Hold a beam expander in line with a laser: that is this part's whole job, inside the head of a small marking machine.

The expander's tube is 19.98 mm across and 31 long. Its axis must lie 20.5 above the head's floor. Take the point on the floor under that axis as datum, y toward the laser. The tube runs from y -12 to 19. At its front end sits a locking ring that fingers must reach, so stay behind y -12.

The floor has two 3 mm pins at (6.5, 4) and (-6.5, -4), standing 4 up, and M3 screws come up through it at x ±12, reaching 6.5 above it. A circuit board hangs 40 above the floor.

The tube with its lenses weighs under 30 g. It is pushed in and aligned once, must then stay put while the head travels, and has to come out again for service without losing the mount's place. One per machine, 2,000 machines a year.

The tube's axis has to be true to the floor, so the mount is one block of 6061, 36 x 16 x 35, milled with its foot first and the 20 mm seat then bored from that foot. A bent or built-up bracket would add errors between the two.

The seat is slit on one side, 1 mm wide, and an M3 screw across the slit closes it. The 0.02 of play lets the tube slide in, and the clamp takes it up without a set screw that would dent the tube. The screw's head is sunk in the top, under the board. A 0.5 chamfer at the rear mouth helps the tube in.

At 16 long the block ends 4 mm short of the tube's front, so the locking ring stays free.

One pin enters a round hole and the other a slot drawn out by 0.6 toward the first. The block therefore returns to its place even if the pins' distance is slightly off. Two threads in the foot take the floor's screws.

The model, in FreeCAD:

```python
"""Expander mount."""

import math
import FreeCAD as App
import Part
from FreeCAD import Vector

LEAD_IN = 0.5
FLOOR_T = 9.5
BEAM_H = 20.5
EXPANDER_D = 20
EXPANDER_MOUNT = (36, 16, 35)
EXPANDER_JAW = 11
EXPANDER_HOLES, EXPANDER_SCREW_X = [(-12, 0), (12, 0)], 13.5
EXPANDER_DOWEL = (6.5, 4)  # has a twin across the piece's middle
SLIT = 1
SCREW_D, SCREW_L = 3, 16
SPARE = 2  # in a blind hole, the pitches that the tap runs past the tip, and the drill past the tap
PITCH = 0.5
CLEARANCE = 3.4
COUNTERBORE = 6
DOWEL_D, DOWEL_L = 3, 8
DOWEL_SLIP, DOWEL_ROOM, DOWEL_SLOT = 0.02, 1, 0.6
UP = Vector(0, 0, 1)
DOWN = Vector(0, 0, -1)
REAR = Vector(0, 1, 0)


def bore(d, depth, point, way):
    """A cylinder that runs from a point the given way."""
    return Part.makeCylinder(d / 2, depth, point, way)


def tapped_hole(point, way):
    """A blind thread from a screw's seat, with the tap drill's extra depth."""
    thread_depth = SCREW_L + SPARE * PITCH
    return [
        bore(SCREW_D, thread_depth, point, way),
        bore(SCREW_D - PITCH, thread_depth + SPARE * PITCH, point, way),
    ]


def slot(spacing, d, depth):
    """A slot along the x axis, centred on the origin."""
    h, r = spacing / 2, d / 2
    outline = Part.Wire([
        Part.LineSegment(Vector(-h, -r, 0), Vector(h, -r, 0)).toShape(),
        Part.Arc(Vector(h, -r, 0), Vector(h + r, 0, 0), Vector(h, r, 0)).toShape(),
        Part.LineSegment(Vector(h, r, 0), Vector(-h, r, 0)).toShape(),
        Part.Arc(Vector(-h, r, 0), Vector(-h - r, 0, 0), Vector(-h, -r, 0)).toShape(),
    ])
    return Part.Face(outline).extrude(Vector(0, 0, depth))


width, length, height = EXPANDER_MOUNT
mount = Part.makeBox(width, length, height, Vector(-width / 2, -length / 2, 0))

cuts = [
    bore(EXPANDER_D, 2 * length, Vector(0, -length, BEAM_H), REAR),
    # A chamfer at the rear mouth of the bore
    Part.makeCone(EXPANDER_D / 2, EXPANDER_D / 2 + LEAD_IN, LEAD_IN,
                  Vector(0, length / 2 - LEAD_IN, BEAM_H), REAR),
]

# A slip fit over a pair of dowels; the second hole is drawn out toward the first, so their pitch needn't agree.
x, y = EXPANDER_DOWEL
dowel_depth = DOWEL_L / 2 + DOWEL_ROOM
dowel_slot = slot(DOWEL_SLOT, DOWEL_D + DOWEL_SLIP, dowel_depth)
dowel_slot.rotate(Vector(0, 0, 0), UP, math.degrees(math.atan2(y, x)))
dowel_slot.translate(Vector(x, y, 0))
cuts.append(dowel_slot)
cuts.append(bore(DOWEL_D + DOWEL_SLIP, dowel_depth, Vector(-x, -y, 0), UP))

cuts.append(Part.makeBox(width, 2 * length, SLIT, Vector(0, -length, BEAM_H - SLIT / 2)))

# The clamping screw
seat = Vector(EXPANDER_SCREW_X, 0, BEAM_H + EXPANDER_JAW)
cuts.append(bore(CLEARANCE, EXPANDER_JAW, seat, DOWN))
cuts.append(bore(COUNTERBORE, EXPANDER_JAW, seat, UP))
cuts += tapped_hole(seat, DOWN)

# The screws that come up through the floor
for x, y in EXPANDER_HOLES:
    cuts += tapped_hole(Vector(x, y, -FLOOR_T), UP)

for tool in cuts:
    mount = mount.cut(tool)

result = mount.removeSplitter()
Part.show(result)
```
